Inside a robot's forearm joint two steel tubes lie one in the other. The outer one, 38.1 mm diameter with a 0.9 wall, turns with the forearm, 150° each way at up to 169°/s. The inner one, 26.9 diameter, stands still and runs on forward past the outer's end. Four motor leads, 4 mm thick, lie between them on a 15.8 mm radius, 30° apart, and come out at that end.

We need a piece on the outer tube's front end that centres the inner tube and keeps the leads apart, so they don't cross and chafe. It turns with the outer tube.

Datum is the outer tube's end. The tube stands 6 mm out of the casting behind it, and screw heads there leave a clear circle of 50 mm diameter. No grease can be relied on. Yearly need: 300.

This piece is a slow, dry plain bearing as well as a comb. At 169°/s the inner tube's surface slides at only 40 mm/s, so phenolic laminate can run on it without grease, and it holds its size better than nylon.

A 5 mm skirt goes over the outer tube with 0.06 mm all round for glue. It stops 1 mm short of the casting. The outside is 45 mm, which passes the screw heads by 2.5. Ahead of the tube's end a 5 mm web carries the inner tube in a 27.3 mm bore, 0.2 clear per side.

The four lead ways are 5.5 mm wide, with 2.7 mm left between neighbours. They break into the bore, but between their mouths through a gap of 3.2 mm, narrower than a lead, so none slips out. The ring is turned from rod in two chuckings and the ways are milled, their mouths with a corner-rounding cutter.

Sharp mouths would chafe the leads as the joint winds them, so both mouths of each way have a 0.5 mm radius, which leaves 1.7 mm between neighbours at the faces. The ways reach out to 18.55 mm radius where the outer tube's inside is at 18.15, so the tube's cut edge stands 0.4 mm into each way. The tube's designer is asked to round that inner edge by 0.5 mm, before gluing: the round then ends at 18.65, outside the way's wall. Left sharp, it would still chafe the leads.

CAD program (CadQuery, mm):

```python
"""Lead guide. Glued over the guard tube's front end, which is z = 0. It bears the torch tube, and keeps the wrist's four leads apart."""

import math
import cadquery as cq

LEAD_IN = 0.5


def polar(radius, angle):
    return (radius * math.cos(math.radians(angle)), radius * math.sin(math.radians(angle)))


J4_TUBE = (38.1, 0.9)  # guard tube: diameter, wall
TORCH_TUBE = (26.9, 0.9)  # stands still inside it; the wrist's leads lie between the two
WRIST_LEAD = 4
LEAD_CIRCLE = (J4_TUBE[0] - 2 * J4_TUBE[1] + TORCH_TUBE[0]) / 4  # radius
LEAD_ANGLES = (45, 75, 105, 135)
GUIDE_RING = (45, 5, 5)  # outside, length over the guard tube and ahead of it
GUIDE_RING_SEAT = J4_TUBE[0] / 2 + 0.06  # radius, with room for the glue
GUIDE_RING_INSIDE = [
    (GUIDE_RING_SEAT + LEAD_IN, -GUIDE_RING[1]),
    (GUIDE_RING_SEAT, LEAD_IN - GUIDE_RING[1]),
    (GUIDE_RING_SEAT, 0),
    (TORCH_TUBE[0] / 2 + 0.2, 0),
    (TORCH_TUBE[0] / 2 + 0.2, GUIDE_RING[2]),
]
GUIDE_RING_MOUTH = 0.5  # radius on both mouths of each lead's way; the guard tube's inner edge, which stands into the ways, needs the same
GUIDE_RING_HOLES = [polar(LEAD_CIRCLE, -angle) for angle in LEAD_ANGLES]

outside, skirt, web = GUIDE_RING
guide = (
    cq.Workplane("XZ")
    .polyline([(outside / 2, -skirt), (outside / 2, web), *GUIDE_RING_INSIDE[::-1]])
    .close()
    .revolve(360, (0, 0), (0, 1))
)
lead_ways = cq.Workplane("XY").pushPoints(GUIDE_RING_HOLES).circle((WRIST_LEAD + 1.5) / 2).extrude(web)
guide = guide.cut(lead_ways)
guide = guide.edges(cq.selectors.RadiusNthSelector(0)).fillet(GUIDE_RING_MOUTH)

result = guide
```
